- Carries one rear motor of a training quadcopter that crashes often. It should be cheap to replace.
- Datum: frame centre, x right, y to the tail. The motor axis is 150.5 mm out, at 53° from x towards y.
- Motor: four M3 screws on any circle from 16 to 19 mm; the end of its 5 mm shaft must turn freely.
- Full thrust: 15 N upward.
- The root is clamped between two plates by M3 screws at (13.3, 11) and (22.4, 18.3). The upper plate ends 35 mm out along the arm. The plates' spacing follows this part, up to 5 mm.
- Other arms fill the space beyond x = 0 and y = 0. An M3 screw stands at the origin, and a 5.7 mm screw head at (10, −1) or, with larger boards, at (15.25, 4.25).
- The left side needs the same arm mirrored.
- 2,000 a year, both sides together.

Price comes first here, since these arms will be broken. Phenolic laminate is routed flat, with no countersinks, so the same piece turned over serves the other side.

The shank is 9.3 mm wide and 4.5 mm thick. Where it begins, 37 mm from the centre, full thrust gives 15 × 113.5 / 31.4 = 54 MPa, about half of what the laminate bears. It is not stiff: at 8 GPa the motor rises about 14 mm at full thrust. Carbon would cut that to about 2 mm at several times the sheet price.

The root has square faces 0.05 mm short of both centre lines, so in a crash it leans on its neighbours as well as on its two screws. A 2 mm radius relief clears the centre screw.

At the motor, four radial slots 3.2 mm wide take every circle from 16 to 19 mm, round a 7 mm hole for the shaft. A 60 mm radius leads the shank into the wider pad.

The model, in build123d:

```python
"""Rear arm."""

import math
from build123d import *

arm_t = 4.5
m3_clear = 3.2
outer_screw = (22.4, 18.3)
inner_screw = (13.3, 11)
rear_reach, rear_angle, rear_shank = 150.5, 53, 9.3
shoulder_at, shoulder_r = 37, 7
flare_length, flare_r = 26, 60
pad_skew = -2
pad_corners = [(-6, 12, 5), (0.5, 9.7, 10), (7.6, 12.2, 4)]  # along the arm, across it, radius
pad_tip, pad_tip_r = 18.8, 3
pad_window = [(7.2, 0, 5), (9.6, -4.5, 1.5), (14.8, 0, 2), (9.6, 4.5, 1.5)]
motor_bore = 7
motor_circles = (16, 19)  # M3 bolt circles of the 16 x 19 motor base
butt = 0.05  # from each root face to the frame's centre lines
root_relief = 4  # round the centre screw
rear_heel = 12
rear_root = [(butt, 7, 1), (butt, butt, 0), (6.5, butt, 1), (12.5, 6.5, 6), (27, 14, 4), (28, 20, 4)]


def turned(corners, angle, shift=0):
    """Corners turned about the origin, then moved along x."""
    c, s = math.cos(math.radians(angle)), math.sin(math.radians(angle))
    return [(shift + x * c - y * s, x * s + y * c, *rest) for x, y, *rest in corners]


def rounded(corners):
    """A face through corners (x, y, radius)."""
    area = sum(a[0] * b[1] - b[0] * a[1] for a, b in zip(corners, corners[1:] + corners[:1]))
    with BuildSketch(mode=Mode.PRIVATE) as face:
        Polygon(*[c[:2] for c in (corners if area > 0 else corners[::-1])], align=None)
        for x, y, r in corners:
            if r:
                fillet(face.vertices().sort_by_distance((x, y, 0))[0], r)
    return face.sketch


def arm_outline(reach, angle, shank, heel, root):
    """An arm along +x from the frame's centre: root, shoulder, shank, flare and motor pad."""
    pad = [*[(x, -y, r) for x, y, r in pad_corners], (pad_tip, 0, pad_tip_r), *reversed(pad_corners)]
    corners = [(heel, shank / 2, shoulder_r), *turned(root, -angle), (shoulder_at, -shank / 2, shoulder_r),
               (reach - flare_length, -shank / 2, flare_r), *turned(pad, pad_skew, reach), (reach - flare_length, shank / 2, flare_r)]
    with BuildSketch(mode=Mode.PRIVATE) as face:
        add(rounded(corners))
        Circle(root_relief / 2, mode=Mode.SUBTRACT)
    return face.sketch


def pad_openings(reach):
    """The four motor screw slots and the window in the tip."""
    small, large = motor_circles
    with BuildSketch(mode=Mode.PRIVATE) as face:
        with Locations((reach, 0)):
            with PolarLocations((small + large) / 4, 4, start_angle=45 + pad_skew):
                SlotCenterToCenter((large - small) / 2, m3_clear)
        add(rounded(turned(pad_window, pad_skew, reach)))
    return face.sketch


def arm_screws(angle):
    """The two root screws in the arm's own axes."""
    return turned([(x, math.copysign(y, angle)) for x, y in (inner_screw, outer_screw)], -angle)


rear_arm = (rear_reach, rear_angle, rear_shank, rear_heel, rear_root)


def arm(reach, angle, shank, heel, root):
    """Routed with the fibres along x; the left arm is the right one turned over."""
    outline, openings = arm_outline(reach, angle, shank, heel, root), pad_openings(reach)
    with BuildPart() as part:
        extrude(outline, amount=arm_t / 2, both=True)
        extrude(openings, amount=arm_t / 2, both=True, mode=Mode.SUBTRACT)
        with Locations((reach, 0)):
            Hole(motor_bore / 2)
        with Locations(*arm_screws(angle)):
            Hole(m3_clear / 2)
    return part.part


result = arm(*rear_arm)
```
